This foot ties the pedestal of a handling unit to a machine table. Two upright round columns, 45 mm in diameter and 70 mm apart, stand in it side by side along the direction of reach, and it has to grip them without play, yet let them go for repair. The table offers two M8 bolts on the same line, 160 mm apart and centred on the columns; allow some sideways adjustment. When a tool jams at full reach, the columns bring a tilting moment of about 650 N m in their common plane, and the load may come thousands of times. Dry factory hall. 300 are needed a year.

The moment is what counts: the columns take about a tenth of it in bending, and the rest, over 70 mm, pulls one of them with about 8 kN. I mill the foot from 6061-T6 flat bar, 180 × 75 × 76 mm, with two 45 mm bores 70 mm deep that end on a 6 mm shoulder.

A 1.5 mm slit opens each bore to one side, and two M8 screws close it. They sit 30.5 mm from the column's axis and the jaw hinges on the far wall, so the squeeze is about twice their pull. At 16 kN a screw, friction of 0.15 on two sides holds 2 × 0.15 × 64 = 19 kN, less what bending the jaws takes.

The ledges at both ends are 24 mm high. The lower clamp screws lie at 33 mm, so their 13 mm heads clear the ledge by 2.5 mm. Cross slots 9 × 30 mm give the table bolts 10 mm of adjustment each way. The rear bolt sees at most 650/0.17 = 3.8 kN.

The part in OpenSCAD (millimetres):

```openscad
// Foot.

$fn = 96;

PITCH = 1.25;  // M8, ISO 261: coarse
CLEARANCE = 9;  // M8, ISO 273 medium
TAP_DRILL = 6.8;
LEAD_IN = 0.8;
SLIT = 1.5;
FOOT_LENGTH = 180;
FOOT_WIDTH = 75;
FOOT_HEIGHT = 76;
LEDGE_HEIGHT = 24;
LEDGE_SLOT_LENGTH = 30;  // slots for two M8 table bolts
BLOCK_LENGTH = 140;  // of the foot's upper part
FOOT_FLOOR = 6;  // shoulder under each column
FOOT_FLOOR_HOLE = 35;
FOOT_SCREW = 8;
FOOT_SCREW_X = 30.5;
FOOT_SCREW_Z = [33, 67];
FOOT_SCREW_LENGTH = 50;
COLUMN_BORE = 45;
COLUMN_Y = [-35, 35];
SIDES = [-1, 1];
LEDGE_SLOT_Y = (FOOT_LENGTH + BLOCK_LENGTH) / 4;
eps = 0.01;

// A box that is centred in x and y and stands on z = 0.
module block(x, y, z) {
    translate([-x / 2, -y / 2, 0])
        cube([x, y, z]);
}

module slot(length, width) {
    hull()
        for (side = SIDES)
            translate([side * (length - width) / 2, 0])
                circle(d = width);
}

// Stepped bore for a column, with a chamfered mouth.
module column_bore() {
    translate([0, 0, -eps])
        cylinder(h = FOOT_HEIGHT, d = FOOT_FLOOR_HOLE);
    translate([0, 0, FOOT_FLOOR])
        cylinder(h = FOOT_HEIGHT - FOOT_FLOOR + eps, d = COLUMN_BORE);
    translate([0, 0, FOOT_HEIGHT - LEAD_IN - eps])
        cylinder(h = LEAD_IN + 2 * eps,
                 r1 = COLUMN_BORE / 2 - eps,
                 r2 = COLUMN_BORE / 2 + LEAD_IN + eps);
}

// A screw that crosses the slit beside a column and draws it shut; drilled along +z.
module clamp_hole(d, reach, to_slit) {
    depth = reach + 1.5;
    translate([0, 0, -eps]) {
        cylinder(h = to_slit + eps, d = CLEARANCE);
        cylinder(h = depth + eps, d = d);
        // A blind thread is drilled two pitches deeper.
        cylinder(h = depth + 2 * PITCH + eps, d = TAP_DRILL);
    }
}

module front_clamp_holes() {
    for (z = FOOT_SCREW_Z)
        translate([FOOT_SCREW_X, -BLOCK_LENGTH / 2, z])
            rotate([-90, 0, 0])
                clamp_hole(FOOT_SCREW, FOOT_SCREW_LENGTH + 0.5, BLOCK_LENGTH / 2 - COLUMN_Y[1]);
}

difference() {
    union() {
        block(FOOT_WIDTH, FOOT_LENGTH, LEDGE_HEIGHT);
        block(FOOT_WIDTH, BLOCK_LENGTH, FOOT_HEIGHT);
    }

    for (y = COLUMN_Y)
        translate([0, y, 0]) {
            column_bore();
            translate([0, -SLIT / 2, -eps])
                cube([FOOT_WIDTH, SLIT, FOOT_HEIGHT + 2 * eps]);
        }

    // clamp screws
    front_clamp_holes();
    mirror([0, 1, 0])
        front_clamp_holes();

    // slots for the table bolts
    for (side = SIDES)
        translate([0, side * LEDGE_SLOT_Y, -eps])
            linear_extrude(LEDGE_HEIGHT + 2 * eps)
                slot(LEDGE_SLOT_LENGTH, CLEARANCE);
}
```
